- Top panel of the right-hand hood of a demolition machine. It is welded to a side panel and an inner rim; one person lifts the whole hood, 25 kg at most.
- Datum: slew axis and floor.
- Roof line, given by the rim: from 597 mm ahead and 922 high it rises at 48° for 335 mm, turns to 24° over a 150 mm radius and to level over 1,800 mm, and ends 520 mm behind at 1,367 high.
- Inner edge 225 mm from the centreline. Outer edge 509 mm at the foot, about 350 at the tail; between them it follows the side panel, which flares out 4° toward the tail and leans in above 1,140 high: by 42 mm at 1,228 and 262 at 1,386.
- Lamp pocket in the 48° slope: body 155 × 195 mm, rim 197 × 237, centred 382 mm out and 208 mm up the slope. Its four M3 screws stand 90.5 mm to each side and 77.5 up and down.
- M8 hold-down screws: 372 mm out, 35 up the slope; and 265 out, 495 behind.
- Falling rubble. 120 a year.

Weight decides the sheet: 2 mm mild steel makes this panel about 3.4 kg, which leaves most of the 25 kg to the side, rim, lamp and fittings. S235 bends and welds easily, and a dented hood can be beaten out.

All the bends run across the panel and none along it, so it is one flat blank, laser-cut and then shaped on the brake. A press tool for 120 a year isn't worth having.

The lamp opening is 165 × 205 mm with 25 mm corners. That gives the pocket's body 5 mm all round, and the rim covers the edge by 16 mm. The rim ends 326.5 mm up the slope, and the bend begins at 335, so the rim lies on flat sheet.

Its four screw holes are tapped M3 in the sheet itself: 2 mm are four turns, enough for a light lamp, and no loose nuts are needed behind. The two hold-down holes are 9 mm for M8.

The model, in CadQuery:

```python
"""Right hood roof."""

import math
import cadquery as cq

HOOD_T, SHEET_R, SEAM = 2, 4, 3  # a hood weighs 20 kg, so that one person lifts it
SKIN_LOW, NOSE_Y, NOSE_TOP, POD_IN, POD_OUT, POD_END, FLARE = 575, -597, 922, 225, 509, 520, 4
ROOF_SLOPE, ROOF_FLAT, ROOF_KNEE, ROOF_CROWN = 48, 335, 150, 1800
CREASES = ((0, 1140), (-42, 1228), (-262, 1386))  # inward from the side, height
NOSE_ARC, NOSE_END = (-420, 825), (-300, 670)
HOOD_SCREW = (372, 35)
HOOD_REST_AT = (265, 495)
LAMP_AT = (382, 208)
LAMP_OPENING = (165, 205)
THREADS = {3: (0.5, 3.4), 4: (0.7, 4.5), 5: (0.8, 5.5), 6: (1, 6.6), 8: (1.25, 9), 10: (1.5, 11), 12: (1.75, 13.5), 16: (2, 17.5), 20: (2.5, 22)}


def sin(degrees):
    return math.sin(math.radians(degrees))


def cos(degrees):
    return math.cos(math.radians(degrees))


def tan(degrees):
    return math.tan(math.radians(degrees))


def polar(r, angle, centre=(0, 0)):
    return centre[0] + r * cos(angle), centre[1] + r * sin(angle)


def clear(d):
    return THREADS[d][1]


FLANK = cq.Plane((POD_OUT, NOSE_Y, 0), (sin(FLARE), cos(FLARE), 0), (cos(FLARE), -sin(FLARE), 0))  # the left hood's side
SLOPE = cq.Plane((0, NOSE_Y, NOSE_TOP), (1, 0, 0), (0, -sin(ROOF_SLOPE), cos(ROOF_SLOPE)))  # the hoods' lamp face

# Corners (y, z) of the hoods' profile, and how far their arcs reach back from them
half = ROOF_SLOPE / 2
knee_back, crown_back = ROOF_KNEE * tan(half / 2), ROOF_CROWN * tan(half / 2)
knee = polar(ROOF_FLAT + knee_back, ROOF_SLOPE, (NOSE_Y, NOSE_TOP))
crown = polar(knee_back + crown_back + 10, half, knee)
HOOD_TOP = crown[1]


def pod():
    """The skin of the left pod: its profile, cut by its flared and creased side."""
    profile = (
        cq.Workplane("YZ")
        .workplane(offset=POD_IN)
        .moveTo(NOSE_Y, NOSE_TOP)
        .lineTo(*polar(ROOF_FLAT, ROOF_SLOPE, (NOSE_Y, NOSE_TOP)))
        .tangentArcPoint(polar(knee_back, half, knee), relative=False)
        .lineTo(*polar(knee_back + 10, half, knee))
        .tangentArcPoint((crown[0] + crown_back, HOOD_TOP), relative=False)
        .lineTo(POD_END, HOOD_TOP)
        .lineTo(POD_END, SKIN_LOW)
        .lineTo(NOSE_Y, SKIN_LOW)
        .close()
        .extrude(500)
    )
    section = (
        cq.Sketch()
        .polygon([(-500, 0), (0, 0), *CREASES, (-500, CREASES[2][1]), (-500, 0)])
        .vertices(">>Y[1] or >>Y[2]")
        .fillet(SHEET_R)
    )
    across = cq.Plane(FLANK.toWorldCoords((1250, 0, 0)), FLANK.zDir, -FLANK.xDir)
    return profile.intersect(cq.Workplane(across).placeSketch(section).extrude(1400))


def nose_share(gap):
    """The nose's share of a pod."""
    top = (NOSE_Y - 1, NOSE_TOP - 1 + gap)
    middle = (NOSE_ARC[0] + 0.6 * gap, NOSE_ARC[1] + 0.8 * gap)
    end = (NOSE_END[0] + gap, NOSE_END[1] + 0.4 * gap)
    return (
        cq.Workplane("YZ")
        .moveTo(*top)
        .threePointArc(middle, end)
        .lineTo(end[0], 0)
        .lineTo(2 * NOSE_Y, 0)
        .lineTo(2 * NOSE_Y, top[1])
        .close()
        .extrude(1000)
    )


def hood_roof():
    # The front and top faces of the skin, behind the nose
    faces = (
        pod()
        .cut(nose_share(SEAM))
        .faces()
        .filter(lambda f: abs(f.normalAt().x) < 1e-6 and f.normalAt().z > 0.1)
        .vals()
    )
    panels = [f.thicken(HOOD_T) for f in faces]
    roof = cq.Workplane(obj=panels[0].fuse(*panels[1:]).clean())

    below = cq.Workplane(SLOPE).workplane(offset=-10)
    opening = cq.Sketch().push([LAMP_AT]).rect(*LAMP_OPENING).reset().vertices().fillet(25)
    lamp = below.placeSketch(opening).extrude(20)
    bezel_screws = (
        below.center(*LAMP_AT)
        .rarray(LAMP_OPENING[0] + 16, LAMP_OPENING[1] - 50, 2, 2)
        .circle(3 / 2)
        .extrude(20)
    )
    hood_screw = below.pushPoints([HOOD_SCREW]).circle(clear(8) / 2).extrude(20)
    hood_rest = cq.Workplane("XY", origin=(*HOOD_REST_AT, HOOD_TOP - 10)).circle(clear(8) / 2).extrude(20)
    return roof.cut(lamp).cut(bezel_screws).cut(hood_screw).cut(hood_rest)


result = hood_roof().mirror("YZ")
```
